The foot of a truck's steering handle turns on an upright column; this plate joins column and handle. From the column's axis, with x toward the forks: below it is a 70 mm flange with M6 threads at x ±24, y ±11 mm and a 13 mm cable bore. Above stand two cheeks, 10 mm thick, 72 mm long and 47 mm apart. A fixed, hardened sector, from 37 to 62 mm radius and 62° to each side of x, lies 3 mm under the plate. It must stop the handle at ±55°, where a push of 700 N at 0.39 m may act, and its dimple at 46 mm radius must mark straight ahead through an M16 ball plunger. A plastic cover is held at x -50, y ±50 mm, and leaves 62 mm fore and aft and 85 mm sideways. 150 a year.

Everything meets in one flat plate, 120 x 116 mm, so it is laser-cut S235 and the cheeks are welded on top.

The stops are two M10 cap screws hanging from its underside. Their 16 mm heads sit at 56 mm radius, where each covers 8.2° on either side of its centre. To touch the sector's ends at 55° of turn they must stand 55 + 62 + 8.2 = 125.2° from x. The handle's 273 Nm comes to 4.9 kN on one head.

The plate is 12 mm thick, which gives those screws 12 mm of thread and holds the M16 plunger without a boss.

A 14 mm hole in the middle passes the cables on from the column. Two M4 threads at the front corners hold the cover. Holes are drilled and tapped after welding, so that heat cannot shift them.

The model, in CadQuery:

```python
"""Yoke base."""

import math
import cadquery as cq

SIDES = (-1, 1)
CLEAR = {3: 3.4, 4: 4.5, 5: 5.5, 6: 6.6, 8: 9, 10: 11, 12: 13.5}
CAP_HEAD = {3: (5.5, 2.5), 4: (7, 3), 5: (8.5, 4), 6: (10, 5), 8: (13, 6), 10: (16, 8), 12: (18, 10)}  # ISO 4762: head, key
TILLER_YAW = 55
YOKE_T = 12
YAW_DOG_R = 56
TRACK_R = 46
TRACK = (37, 62, 62, 20)
FOOT_SCREWS = [(-50, s * 50) for s in SIDES]


def polar(r, angle):
    return r * math.cos(math.radians(angle)), r * math.sin(math.radians(angle))


COLUMN_HOLES = [(a * 24, b * 11) for a in SIDES for b in SIDES]
YAW_STOP, YAW_DOGS = (TRACK_R, 0), [polar(YAW_DOG_R, -s * (TILLER_YAW + TRACK[2] + math.degrees(math.asin(CAP_HEAD[10][0] / 2 / YAW_DOG_R)))) for s in SIDES]


result = (
    cq.Workplane("XY")
    .box(120, 116, YOKE_T, centered=(True, True, False))
    .edges("|Z")
    .fillet(8)
    .faces(">Z")
    .workplane(origin=(0, 0, YOKE_T))
    .hole(14)
    .pushPoints(COLUMN_HOLES)
    .hole(CLEAR[6])
    .pushPoints(YAW_DOGS)
    .hole(10)
    .pushPoints([YAW_STOP])
    .hole(16)
    .pushPoints(FOOT_SCREWS)
    .hole(4)
)
```
